An encoder's code disc and a small counting magnet must turn with a motor shaft. This part carries both. The datum is the shaft's end face, with distances positive away from the motor.

The shaft's stub is 9.98 mm across and 7.5 long, with an M3 thread in its end. The glass disc is 36 mm outside, 16 inside and 1 thick; its near face belongs at 3.5 mm. The magnet is a ring, 12 × 8 × 3 mm and magnetised across, which lies from 2 to 5 mm. A circuit board starts at 7.2 mm. A fixed wall with a 16 mm hole surrounds the stub from −6 to −2 mm.

The shaft reaches 6,000 rpm and accelerates at up to 70,000 rad/s². The disc must run true and flat at 110 °C, and the magnet's field must reach the board. Plan for 6,000 a year.

Bore, disc seat and centring boss must share one axis, which makes this a turned part. It is aluminium 6061-T6: a steel hub would draw the magnet's field away from the board.

The 10 mm bore has 0.02 mm of play on the stub and grips 6.5 mm of its length. The barrel is 14.5 mm across and clears the fixed wall's hole by 0.75 mm all round. A flange as wide as the disc, 2.5 mm thick, supports the glass right out to its edge. A 15.9 mm boss locates it, and disc and magnet are bonded on.

The boss alone does not make the disc run true. Its 0.1 mm of play and the stub's 0.02 mm could put the disc 0.06 mm off centre, which is 0.23° on a track of 15 mm radius. The track must therefore be centred to the hub's bore under a microscope before the adhesive sets; the stub's play then leaves 0.01 mm, or 0.04°.

The disc's adhesive must be a soft silicone, in a film of 0.05 mm. From 20 to 110 °C the aluminium outgrows the glass by about 0.024 mm at the edge. A hard glue would bow the disc by about 0.07 mm and pull the glass with some 50 MPa, which could crack it; the silicone shears by half its thickness instead. On the seat as drawn, at 3.5 mm, this film puts the disc's near face at 3.55 mm, which misses the brief by 0.05 mm: HUB_SEAT must become 3.45.

One M3 screw clamps the 2 mm floor to the shaft's end. Its head sits inside the magnet's ring, so it takes no extra length. Hub, disc and magnet have about 1.6×10⁻⁶ kg m², so the fastest start needs 0.11 N m. A clamp of 1 kN at 3.5 mm, with friction of 0.15, holds about 0.5 N m.

CAD program (OpenSCAD, mm):

```openscad
// Disc hub. Its floor, z = 0, bears on the shaft's end.

$fn = 96;

LEAD_IN = 0.5;
CLEAR_3 = 3.4;
STUB_D = 10;
HUB_D = 14.5;
HUB_GRIP = 6.5;
HUB_WEB = 2;
HUB_SEAT = 3.5;
HUB_FLANGE_T = 2.5;
HUB_BOSS_H = 1;
DISC_OD = 36;
DISC_ID = 16;
COUNT_MAGNET = [12, 8, 3];
eps = 0.01;

// A solid revolved about Z, from [diameter, z].
module revolved(points) {
    rotate_extrude()
        polygon([for (p = points) [p[0] / 2, p[1]]]);
}

top = HUB_SEAT + HUB_BOSS_H;
boss = DISC_ID - 0.1;
back = HUB_SEAT - HUB_FLANGE_T;

difference() {
    revolved([
        [0, -HUB_GRIP], [HUB_D, -HUB_GRIP], [HUB_D, back],
        [DISC_OD, back], [DISC_OD, HUB_SEAT], [boss, HUB_SEAT],
        [boss, top - 0.3], [boss - 0.6, top], [0, top]
    ]);

    // shaft socket, with its lead-in
    revolved([
        [0, -HUB_GRIP - eps], [STUB_D + 2 * LEAD_IN, -HUB_GRIP - eps],
        [STUB_D + 2 * LEAD_IN, -HUB_GRIP], [STUB_D, LEAD_IN - HUB_GRIP],
        [STUB_D, 0], [0, 0]
    ]);

    // magnet pocket
    translate([0, 0, HUB_WEB])
        cylinder(r = COUNT_MAGNET[0] / 2 + 0.1, h = top);

    // screw hole through the web
    translate([0, 0, -1])
        cylinder(d = CLEAR_3, h = HUB_WEB + 2);
}
```
